On the driven roller of a pallet conveyor, this toothed sleeve drives one T10 timing belt (DIN 7721) 351 mm wide; 240 are needed a year. It sits on a steel shell of 69.85 outside diameter, between two flanges whose facing sides are 355 apart, with the belt running midway between them. Its share of the torque when the conveyor's brake holds a pallet is 52 N m, a small diameter is wanted because that torque rises with it, and a closed plate lies 50 below the roller's axis, which the belt's 3.5 mm back must also clear.

I want the fewest teeth that still leave metal over the shell. With 24 teeth the gaps' floors would lie at a radius of 34.7, inside the 35 mm bore. With 25 they are at 36.3 and leave 1.3 mm. That is thin, but the steel shell supports it all round. The outside diameter is 77.7, and with the belt's back the radius is 42.4, well clear of the plate.

The section is the same along its whole length, so the sleeve is sawn from toothed 6063 profile to 355 mm. It fills the space between the flanges and leaves the belt 2 mm on each side. Cutting teeth into the long steel shell itself would take far more machining and leave its wall thin.

The bore of 70 slides over the shell with 0.15 mm to spare and is bonded. Extrusion alone doesn't hold that, as a bore of this size can come out several tenths off. So the profile is ordered with a bore of 69, and each sleeve is bored to 70 H8 after sawing, true to its teeth. At 52 N m the glue sees 1490 N on 78,000 mm², or 0.02 MPa, so no key is needed.

The model, in FreeCAD:

```python
"""Wide pulley."""

import math
import FreeCAD as App
import Part
from FreeCAD import Vector

MOUNT_Y = 362
BELT_PITCH = 10
CORD_DEPTH = 0.92
PULLEY_TEETH, PULLEY_GAP = 25, (6.6, 4.2, 2.6)  # T10 to DIN 7721: a gap's mouth, floor and depth
PULLEY_R = PULLEY_TEETH * BELT_PITCH / math.tau - CORD_DEPTH
ROLLER_HALF = 524
ROLLER_SLIP = 70  # bore of the pulleys and rings, which are slid on and bonded
RING_W = 7
PULLEY_SPANS = {"Wide pulley": (RING_W / 2, MOUNT_Y - RING_W / 2), "Narrow pulley": (MOUNT_Y + RING_W / 2, ROLLER_HALF)}


def disc(radius):
    return Part.Face(Part.Wire(Part.makeCircle(radius)))


def pulley_section():
    mouth, floor, depth = PULLEY_GAP
    over = 1  # the flanks run on past the rim, for a clean cut
    half_over = mouth / 2 + over * (mouth - floor) / 2 / depth
    gap = Part.Face(Part.makePolygon([
        Vector(PULLEY_R + over, -half_over, 0),
        Vector(PULLEY_R + over, half_over, 0),
        Vector(PULLEY_R - depth, floor / 2, 0),
        Vector(PULLEY_R - depth, -floor / 2, 0),
        Vector(PULLEY_R + over, -half_over, 0),
    ]))
    gaps = [gap.rotated(Vector(0, 0, 0), Vector(0, 0, 1), 90 + i * 360 / PULLEY_TEETH) for i in range(PULLEY_TEETH)]
    section = disc(PULLEY_R).cut(gaps + [disc(ROLLER_SLIP / 2)])
    return section.Faces[0]


name = "Wide pulley"

length = PULLEY_SPANS[name][1] - PULLEY_SPANS[name][0]
sleeve = pulley_section().translated(Vector(0, 0, -length / 2)).extrude(Vector(0, 0, length))

result = sleeve
Part.show(result)
```
